Anyone near a robotic mower must be able to stop it by slapping one large key on its back. Give that key a shape. Distances run from its hinge line, toward the tail and up or down.

- Hinge: open bearings at 16 to 19.5 either side of the centre plane, with slots 4.5 wide. The housing over them ends 7 behind the hinge line and its lower edge is 4 above it. The bearings are open below; there the deck has two rests for a pin, 15 to 21 either side, with their tops 2.05 below the hinge line. A ledge on the deck, 20 wide, 4.5 to 7 ahead of the line and with its top 1.5 below it, can stop the key's rise.
- Return spring: 7 across, stands 28 behind on a face 14.5 below; 11.5 long at rest, pushing 5 N.
- Two magnets, 8 × 4, held 36.5 behind and 13 either side, 4.7 above that same face. Sensors below it need them to fall by nearly 4 mm.
- Rain, sun and a gloved hand; it must be seen at once.
- 50,000 a year.

A slap lands anywhere, so the key is a broad cap, about 39 × 70 mm, that tips about one axis and cannot jam as a sliding button might. It is moulded in red ASA, which keeps its colour in sunlight. The roof is 2.2 mm thick and slopes down toward the tail.

A flat arm 3 mm thick passes under the housing's edge to a cross pin 4 mm in diameter and 42 mm long, over which the open bearings come down. The arm runs on to 7 mm ahead of the hinge line, where it rests on the ledge and so holds the cap down against its spring. Inside the roof stand a post with a pip for the spring and a cup for each magnet. The cups do a second job: after about 6 degrees their ends meet the face below and stop the key, so a hard blow on the key's middle goes mostly through them and not through the pin. At that angle the magnets have dropped 36.5 × sin 6.2° = 3.9 mm.

The model, in CadQuery:

```python
"""Stop key. x runs toward the tail and z up; the hinge line lies at x = 32, z = 254, and the centre plane at y = 0."""

import math
import cadquery as cq

MAGNET = (8, 4)
MAGNET_Y = 13
STOP_PIVOT = (32, 254)
STOP_SPRING_X = 60
STOP_BASE_Z = 239.5
STOP_SEAT = 250


def lean(height, draft):
    return abs(height) * math.tan(math.radians(draft))


def prism(outline, z0, z1, draft=1.0, grow=0.0):
    """The outline at z0, narrowing toward z1."""
    x0, x1, y0, y1, r = outline

    def section(z, grow):
        face = cq.Sketch().rect(x1 - x0 + 2 * grow, y1 - y0 + 2 * grow)
        if r:
            face = face.vertices().fillet(r + grow).reset()
        return face.moved(cq.Location(cq.Vector((x0 + x1) / 2, (y0 + y1) / 2, z)))

    return (
        cq.Workplane("XY")
        .placeSketch(section(z0, grow), section(z1, grow - lean(z1 - z0, draft)))
        .loft(ruled=True)
    )


def cone(d, z0, z1, draft=1.0, at=(0, 0)):
    """A round boss or hole, d across at z0 and narrowing toward z1."""
    return cq.Workplane(
        obj=cq.Solid.makeCone(
            d / 2,
            d / 2 - lean(z1 - z0, draft),
            abs(z1 - z0),
            cq.Vector(at[0], at[1], z0),
            cq.Vector(0, 0, math.copysign(1, z1 - z0)),
        )
    )


def across(corners, y):
    """A side view (x, z), drawn out from -y to y."""
    return cq.Workplane("XZ").polyline(corners).close().extrude(y, both=True)


STOP_PLAN, STOP_MAGNET = (41.4, 80, -35, 35, 6), (68.5, STOP_BASE_Z + 4.5)
STOP_UNDERSIDE = [(56, 234), (63, 243), (90, 243)]


def stop_roof(drop):
    corners = [(30, 220), (90, 220), (90, 244 - drop), (46, 261.5 - drop), (30, 252 - drop)]
    ridge = cq.selectors.NearestToPointSelector((46, 0, 261.5 - drop))
    return across(corners, 50).edges(ridge).fillet(5)


def on_rim(edge):
    """The top rim: everything but the lines across the ridge, and the low edge at the tail."""
    return edge.BoundingBox().zmin > 240 and (
        abs(edge.tangentAt(0.5).y) < 0.999 or edge.Center().z < 250
    )


x, z = STOP_PIVOT
key = prism(STOP_PLAN, 234, 265, 5).intersect(stop_roof(0)).edges().filter(on_rim).fillet(2.8)
key = (
    key.cut(prism(STOP_PLAN, 233, 265, 5, -2.1).intersect(stop_roof(2.4)))
    .cut(across([(56, 230), *STOP_UNDERSIDE, (90, 230)], 50))
    .cut(prism((35, 50, -27, 27, 0), 233, z - 1.5))
)
key = key.union(
    cq.Workplane("XY", origin=(x - 7, 0, z)).box(45 - (x - 7), 28, 3, centered=(False, True, True))
)
key = key.union(cq.Workplane("XZ", origin=(x, 0, z)).circle(2).extrude(21, both=True))

# Inside a key: the spring's seat and pip, and a cup for each magnet.
roof = stop_roof(1.2)
d, height = MAGNET
magnet_x, magnet_z = STOP_MAGNET
for side in (-1, 1):
    at = (magnet_x, side * MAGNET_Y)
    cup = cone(d + 3.4, 280, magnet_z, 0.6, at).cut(
        cone(d + 0.1, magnet_z, magnet_z + height + 0.2, 0.6, at)
    )
    key = key.union(cup.intersect(roof))

seat, spring = STOP_SEAT + 1, (STOP_SPRING_X, 0)
post = (
    cone(8.4, 280, seat, 0.6, spring)
    .union(cone(5, seat, seat - 2, 3, spring))
    .cut(cone(2.6, seat - 2, seat + 1.5, 1, spring))
)
key = key.union(post.intersect(roof))

result = key
```
